- One of two side pieces of a welded bracket under a moving plate. It gives a joint plate a seat that slopes by 25°.
- Above: the bracket's flange, flat, to which it is welded. It reaches 137 mm inward from the inner face of an upright web, also welded on.
- The slope starts 51.9 mm below the flange at that face and rises inward.
- Joint plate: 15 mm thick, held by three M8 × 25 screws at 21, 52 and 83 mm along the slope from the web, with one Ø8 dowel at 37 mm that reaches 12 mm in.
- Load: one leg's end-stop blow puts about 10 kN of push or 6.5 kN of pull on this piece, square to the slope and, along it, 65 mm beyond the web's outer face.
- The web is 12 mm thick. Indoors, painted.
- 60 a year.

The load sits outside the bracket, so a pull levers the joint plate off its outer end. 6,500 N × 194 mm, shared by three screws about the inner tip, puts about 8.5 kN on the M8 nearest the web. It has 10 mm of thread in the steel: 8,500 / (π × 8 × 10) = 34 MPa in shear, which S235 carries, and it welds well.

The piece is 25 mm thick, so an M8 hole has 8.5 mm of metal on either side. It is laser-cut as a wedge, 104.8 mm long, 51.9 mm high at the web and 3 mm at the tip. The blunt tip gives the weld something to hold; a sharp one would burn away.

The threads are 12 mm deep and square to the slope. At the innermost screw there are 18.6 mm up to the flange, so the tap drill stays inside the cheek. The dowel hole is 15 mm deep.

Welding distorts the slope, so seat, threads and dowel hole are machined afterwards. The sizes above are the finished ones: the blank is cut with 2 mm more on the slope.

CAD program (FreeCAD, mm):

```python
"""Wedge cheek, as machined. z = 0 is the flange's underside; y runs inward, and the web's inner face is at y = -506."""

import FreeCAD as App
import Part
from FreeCAD import Vector
from math import radians, tan

METRIC = {
    8: dict(pitch=1.25, core=6.8),
}
DOWEL_D = 8
GROUND = 0.5
FACE = 72
UPPER = dict(
    out=548, z=1268, tilt=25,
    length=126, below=53,
    sole_t=15, sole_screw=8, row_at=5, row_pitch=31, dowel_y=20)
UPPER["middle"] = FACE + UPPER["length"] / 2
TOP_Z = 1430
WEDGE_PLATE = 16
WEDGE_FACE = 518
WEDGE_WEB = 12
WEDGE_CHEEK = 25
WEDGE_LAND = 3
WEDGE_T = WEDGE_PLATE - GROUND


def drilled(shape, places, d, depth):
    for place in places:
        hole = Part.makeCylinder(d / 2, depth, Vector(0, 0, 0), Vector(0, 0, -1))
        shape = shape.cut(hole.transformed(place.toMatrix()))
    return shape


def tapped(shape, places, size, depth):
    """A thread at its major diameter; a blind one is drilled three pitches deeper."""
    shape = drilled(shape, places, size, depth)
    return drilled(shape, places, METRIC[size]["core"], depth + 3 * METRIC[size]["pitch"])


def sole_frame(j):
    """The middle of the joint plate's face that lies on the slope; z points out of the cheek."""
    along = App.Placement(Vector(0, -j["out"], j["z"]), App.Rotation(Vector(1, 0, 0), j["tilt"]))
    return along * App.Placement(Vector(0, j["middle"], j["below"] + j["sole_t"]), App.Rotation(Vector(1, 0, 0), 180))


WEDGE_Z = TOP_Z - WEDGE_T  # the flange's underside, from which the wedge's heights run
SLOPE = App.Placement(Vector(0, 0, -WEDGE_Z), App.Rotation()) * sole_frame(UPPER)
WEDGE_TOE = SLOPE.Base.y - SLOPE.Base.z / tan(radians(UPPER["tilt"]))
WEDGE_LOW = -(WEDGE_FACE + WEDGE_TOE) * tan(radians(UPPER["tilt"]))
WEDGE_BACK, WEDGE_HEEL = WEDGE_WEB - WEDGE_FACE, WEDGE_LOW + WEDGE_WEB * tan(radians(UPPER["tilt"]))  # where the cheeks meet the web
WEDGE_TIP = WEDGE_TOE - WEDGE_LAND / tan(radians(UPPER["tilt"]))
WEDGE_TAP, WEDGE_DOWEL_DEEP = 12, 15
CHEEK_SIDE = [(WEDGE_TIP, 0), (WEDGE_BACK, 0), (WEDGE_BACK, WEDGE_HEEL), (WEDGE_TIP, -WEDGE_LAND)]
CHEEK_HOLES = [SLOPE * App.Placement(Vector(0, UPPER["row_at"] + k * UPPER["row_pitch"], 0), App.Rotation()) for k in (-1, 0, 1)]
CHEEK_DOWELS = [SLOPE * App.Placement(Vector(0, UPPER["dowel_y"], 0), App.Rotation())]

side = [Vector(-WEDGE_CHEEK / 2, y, z) for y, z in CHEEK_SIDE]
cheek = Part.Face(Part.makePolygon(side + side[:1])).extrude(Vector(WEDGE_CHEEK, 0, 0))
cheek = tapped(cheek, CHEEK_HOLES, UPPER["sole_screw"], WEDGE_TAP)
cheek = drilled(cheek, CHEEK_DOWELS, DOWEL_D, WEDGE_DOWEL_DEEP)

result = cheek
Part.show(result)
```
